In a benchtop crimping press, the right cheek stands on a foot at z 10 and ties the bed (x 88, y -56 to 225, z 44-58 mm) to the crank head (x 89.46, y 20-82, z 256-372) against 10 kN along the ram's axis, from which x and y (rearward) count; z starts at the bench. Across it go, at (y, z), the head's M10 screws (42/70, 272/356) and 10 mm dowel (56, 314), gib setters M6 (8, 277/348), a grease gun (12, 292/360), a 16 mm lifting bar (114, 353) and a guard's M4 (125/180, 246.5); its edges take, at x 94, M5 and M4 on top (y -6/24 and 92/180), M4 over the bed (y -50.5) and M6 behind, at y 195 (z 300/340). The tool and its plate reach back to y 60; 600 a year, indoors.

Bed and head must stay together while the front stays open for the tool, so the plate is a C, laser-cut from 12 mm S355. Behind the throat its column is 115 mm deep, with its middle 167.5 mm from the ram's axis. There 10 kN gives 10,000/(12 x 115) = 7 N/mm² of tension and 10,000 x 167.5/(12 x 115²/6) = 63 of bending, about 71 in all. The throat's corners are rounded, 19 mm below and 35 above, because the bending pulls hardest along that edge.

The plate is welded to bed and foot, and welding moves it. The head's seat is therefore milled afterwards, 1.5 mm into the inner face. That leaves the head 0.04 mm of play, and a shoulder at y 82 squares it. A small lead-in at the front helps it in. The M10 heads sink into 19 mm counterbores, 5.5 deep. The edge threads lie in the middle of the 12 mm; at the two M5 on top the seat thins the plate to 10.5, which leaves a wall of 2 mm beside them.

The model, in build123d:

```python
"""Right side plate, about its middle plane: x = 0 here is x 94 from the ram's axis; y and z are the press's."""

from build123d import *

CLEAR = {3: 3.4, 4: 4.5, 5: 5.5, 6: 6.6, 8: 9, 10: 11}
FOOT_Z = (2, 10)
FRAME_W, SIDE_T = 200, 12
OUTER = FRAME_W / 2
SIDE_X = OUTER - SIDE_T / 2
BED_FRONT = -56
FRAME_BACK = 195
BED_TOP = 58
THROAT_Y, THROAT_DEEP, THROAT_Z, THROAT_ROUNDS = 80, 110, (78, 206), (19, 35)
COLUMN_BACK, COLUMN_SLANT = 225, (220, 255)  # behind the throat, 20 kN give the two columns 70 N/mm2
HEAD_FRONT, HEAD_Z = -20, (256, 372)
HEAD_MID = sum(HEAD_Z) / 2
SEAT_DEEP, SEAT_LEAD = 1.5, 1  # the head's seats are milled into the welded frame
BAR_HOLE, BAR_AT = 18, (114, 353)  # a 16 bar through both plates lifts the press, over its centre of gravity
GUARD_HOLE_Y = -50.5  # one M4 for a tool guard, in front of the tool's plate; the left side plate has the other
EDGE_HOLE_DEEP, GUARD_HOLE_DEEP = 14, 10  # tapped holes in the side plates' edges
SHAFT_RISE = 6
HEAD_BACK = 82
HEAD_SCREWS = [(y, z) for y in (42, 70) for z in (-42, 42)]
HEAD_SCREW_SINK = (19, 5.5)
HEAD_DOWEL = (56, 0)
DOWEL_D = 10
GIB_SCREW_Z = (-37, 34)
GIB_SETTER_Y = 8
NIPPLE_ACCESS = 10
GREASE_Y = 12
GIB_GREASE_Z = (-22, 46)
TORQUE_SCREWS = [(s * SIDE_X, SHAFT_RISE + z) for s in (-1, 1) for z in (-20, 20)]
BOX_SCREWS = [(s * SIDE_X, y) for s in (-1, 1) for y in (-6, 24)]
GUARD_GAP = 0.5
TOP_GUARD_SCREWS = [(s * SIDE_X, y) for s in (-1, 1) for y in (92, 180)]
BOTTOM_GUARD_TOP = HEAD_Z[0] - GUARD_GAP
BOTTOM_GUARD_SCREWS = [(y, BOTTOM_GUARD_TOP - 9) for y in (125, 180)]
ARM_Z = 312
ANGLE_SCREWS = [(150, z) for z in (-9, 13)]
CLIP_Z = (60, 135, 210)
X, Y, Z = (1, 0, 0), (0, 1, 0), (0, 0, 1)
CUT = Mode.SUBTRACT


def both(half, middle=0):
    return middle - half, middle + half


def shifted(places, by):
    return [(u + by[0], v + by[1]) for u, v in places]


def pad(sketch, axis, span, mode=Mode.ADD):
    """Extrudes a sketch over a span of an axis."""
    plane = {X: Plane.YZ.offset(min(span)), Y: Plane.XZ.offset(-min(span)), Z: Plane.XY.offset(min(span))}[axis]
    extrude(plane * sketch, abs(span[1] - span[0]), dir=axis, mode=mode)


def outline(corners):
    """A polygon; a corner's third number is its radius."""
    with BuildSketch() as sketch:
        with BuildLine():
            Polyline([c[:2] for c in corners], close=True)
        make_face()
        for u, v, radius in (c for c in corners if len(c) == 3):
            fillet(sketch.vertices().sort_by_distance((u, v, 0))[0], radius)
    return sketch.sketch


def circles(d, places=((0, 0),)):
    with BuildSketch() as sketch:
        with Locations(*places):
            Circle(d / 2)
    return sketch.sketch


def drill(d, axis, span, places=((0, 0),)):
    pad(circles(d, places), axis, span, CUT)


def facing(way, x, y, z):
    """A place whose z points along way."""
    return Location(Plane((x, y, z), x_dir=Y if way[0] else X, z_dir=way))


def head_seat(side):
    """What is milled off a side plate's inner face, in plan: a lead-in, the seat, and the shoulder that squares the head"""
    air, seat = -side * SIDE_T, side * (SEAT_DEEP - SIDE_T / 2)
    return [(air, HEAD_FRONT - SEAT_LEAD), (seat + side * 2 * SEAT_LEAD, HEAD_FRONT - SEAT_LEAD), (seat, HEAD_FRONT + SEAT_LEAD), (seat, HEAD_BACK), (air, HEAD_BACK)]


side = 1

through, face = both(SIDE_T / 2), side * SIDE_T / 2
with BuildPart() as plate:
    pad(outline([(BED_FRONT, FOOT_Z[1]), (COLUMN_BACK, FOOT_Z[1]), (COLUMN_BACK, COLUMN_SLANT[0]), (FRAME_BACK, COLUMN_SLANT[1]),
                 (FRAME_BACK, HEAD_Z[1]), (HEAD_FRONT, HEAD_Z[1]), (HEAD_FRONT, HEAD_Z[0]), (THROAT_Y, HEAD_Z[0], THROAT_ROUNDS[1]),
                 (THROAT_Y, BED_TOP, THROAT_ROUNDS[0]), (BED_FRONT, BED_TOP)]), X, through)
    with BuildSketch(Plane.YZ):
        with BuildLine():
            throat = ThreePointArc((THROAT_Y, THROAT_Z[0]), (THROAT_DEEP, sum(THROAT_Z) / 2), (THROAT_Y, THROAT_Z[1]))
            Line(throat @ 1, throat @ 0)
        make_face()
    extrude(amount=SIDE_T, both=True, mode=CUT)
    pad(outline(head_seat(side)), Z, (sum(THROAT_Z) / 2, HEAD_Z[1]), CUT)
    # Head screws, dowel, lifting bar, guards, torque plate, gib setters and the ways in to the gib's nipples
    with Locations(*[facing((side, 0, 0), face, y, HEAD_MID + z) for y, z in HEAD_SCREWS]):
        CounterBoreHole(CLEAR[10] / 2, HEAD_SCREW_SINK[0] / 2, HEAD_SCREW_SINK[1], SIDE_T)
    drill(DOWEL_D, X, through, shifted([HEAD_DOWEL], (0, HEAD_MID)))
    drill(BAR_HOLE, X, through, [BAR_AT])
    drill(NIPPLE_ACCESS, X, through, [(GREASE_Y, HEAD_MID + z) for z in GIB_GREASE_Z])
    drill(4, Z, (BED_TOP - GUARD_HOLE_DEEP, BED_TOP), [(0, GUARD_HOLE_Y)])
    drill(5, Z, (HEAD_Z[1] - EDGE_HOLE_DEEP, HEAD_Z[1]), [(0, y) for x, y in BOX_SCREWS if x > 0])
    drill(4, Z, (HEAD_Z[1] - GUARD_HOLE_DEEP, HEAD_Z[1]), [(0, y) for x, y in TOP_GUARD_SCREWS if x > 0])
    drill(4, X, through, BOTTOM_GUARD_SCREWS)
    drill(6, Y, (FRAME_BACK - EDGE_HOLE_DEEP, FRAME_BACK), [(0, HEAD_MID + z) for x, z in TORQUE_SCREWS if x > 0])
    if side < 0:
        drill(6, X, through, shifted(ANGLE_SCREWS, (0, ARM_Z)))
        drill(4, Y, (COLUMN_BACK - EDGE_HOLE_DEEP, COLUMN_BACK), [(0, z) for z in CLIP_Z])
    else:
        drill(6, X, through, [(GIB_SETTER_Y, HEAD_MID + z) for z in GIB_SCREW_Z])

result = plate.part
```
